Background: a mobile robot carries its battery packs low, in two groups of three, under a steel frame plate.

Requirements, measured from the plate's underside:
- Hold three packs side by side, each 112 long, 62 wide and 127 mm high, 1.4 kg.
- Leave at least 8 mm above the packs for their connectors.
- Let each pack slide out along its 112 mm length while the holder stays in place.
- A 25 mm hook-and-loop strap will go round holder and packs.
- The plate is 10 mm thick and has four through threads M5, on a rectangle of 70 mm (along the packs' length) by 221 mm.
- Reach no more than 150 mm down, to clear the floor.
- Weight is welcome here, since it balances the robot.
- Ten a year.

Packs that slide out endwise need a holder with open ends, so the tray is a hat section: a floor, two walls and two flanges. One laser-cut blank with four bends makes it, without welding.

Galvanised steel, 2 mm thick, adds useful ballast and needs no paint. Three packs weigh 41 N. Taken as a simple beam, the 112 mm wide floor sees about 13 MPa.

The inside is 191 mm wide for 186 mm of packs. The 2.5 mm left at each side clears the 2 mm inner bend radius, so the outer packs sit flat. The floor lies 137 mm below the plate, which leaves 10 mm above the packs. The whole tray is 139 mm deep.

The flanges are 24 mm wide, with 5.5 mm holes far enough from the bend for an M5 head to sit flat. The tray is exactly as long as a pack, so the strap bears on the packs' ends.

The model, in build123d:

```python
"""Battery tray. x runs along the packs' length; z = 0 is the ground, and the plate's underside, on which the flanges bear, lies at z = 199."""

from types import SimpleNamespace as Sizes
from build123d import *

EZ = Vector(0, 0, 1)
PITCH = {2.5: 0.45, 3: 0.5, 4: 0.7, 5: 0.8, 6: 1, 8: 1.25}
CLEAR = {2.5: 2.9, 3: 3.4, 4: 4.5, 5: 5.5, 6: 6.6, 8: 9}


def holes(kind, d, depth, spots, along=-EZ, bore=None, sink=None):
    """Like holes. kind: drill, tap or ream, with "blind" before it if it ends in the metal; bore: a counterbore's diameter and depth; sink: a countersink's diameter."""
    return [Sizes(kind=kind.split()[-1], blind="blind" in kind, d=d, depth=depth, at=Vector(p), along=Vector(along), bore=bore, sink=sink) for p in spots]


def corners(x, y, z=0, middle=(0, 0)):
    return [Vector(middle[0] + a * x, middle[1] + b * y, z) for a in (-1, 1) for b in (-1, 1)]


def pilot_drill(h):
    """Diameter and depth of the drill that goes first."""
    if h.kind == "tap":
        return round(h.d - PITCH[h.d], 2), h.depth + 2.5 * PITCH[h.d] * h.blind
    return (h.d - 0.1, h.depth + h.blind) if h.kind == "ream" else (h.d, h.depth)


CHASSIS_Z = 209
PLATE_T = 10
PACK, PACK_Z = (112, 62, 127), 62  # battery BB-2590
TRAY_T = 2
TRAY_BEND = 2
TRAY_L = PACK[0]
TRAY_HALF = 95.5
TRAY_FLANGE = 24
TRAY_HOLES = holes("drill", CLEAR[5], TRAY_T, corners(35, TRAY_HALF + 15, CHASSIS_Z - PLATE_T - TRAY_T), EZ)


def drill(*lists):
    """Cuts listed holes into the part being built."""
    cutters = []
    for h in sum(lists, []):
        r, (core, deep) = h.d / 2, pilot_drill(h)
        mouth = [(h.bore[0] / 2, -0.5), (h.bore[0] / 2, h.bore[1]), (r, h.bore[1])] if h.bore else [(h.sink / 2, -0.5), (h.sink / 2, 0), (r, h.sink / 2 - r)] if h.sink else [(r, -0.5)]
        foot = [(r, h.depth), (core / 2, h.depth)] * (core < h.d) + [(core / 2, deep), (0, deep + 0.3 * core)] if h.blind else [(r, h.depth + 0.01), (0, h.depth + 0.01)]
        face = Face(Wire.make_polygon([(x, 0, z) for x, z in [(0, -0.5), *mouth, *foot]]))
        cutters.append(Solid.revolve(face, 360, Axis.Z).moved(Plane(h.at, z_dir=h.along).location))
    add(cutters, mode=Mode.SUBTRACT)


half, top, t = TRAY_HALF, CHASSIS_Z - PLATE_T, TRAY_T
side = [(half, PACK_Z), (half, top), (half + TRAY_FLANGE, top), (half + TRAY_FLANGE, top - t), (half + t, top - t), (half + t, PACK_Z - t)]
with BuildPart() as tray:
    with BuildSketch(Plane.YZ) as hat:
        Polygon(*side[::-1], *[(-y, z) for y, z in side], align=None)
        for radius, bends in ((TRAY_BEND, (side[0], side[4])), (TRAY_BEND + t, (side[1], side[5]))):
            fillet([v for v in hat.vertices() if (round(abs(v.X), 3), round(v.Y, 3)) in bends], radius)
    extrude(amount=TRAY_L / 2, both=True)
    drill(TRAY_HOLES)

result = tray.part
```
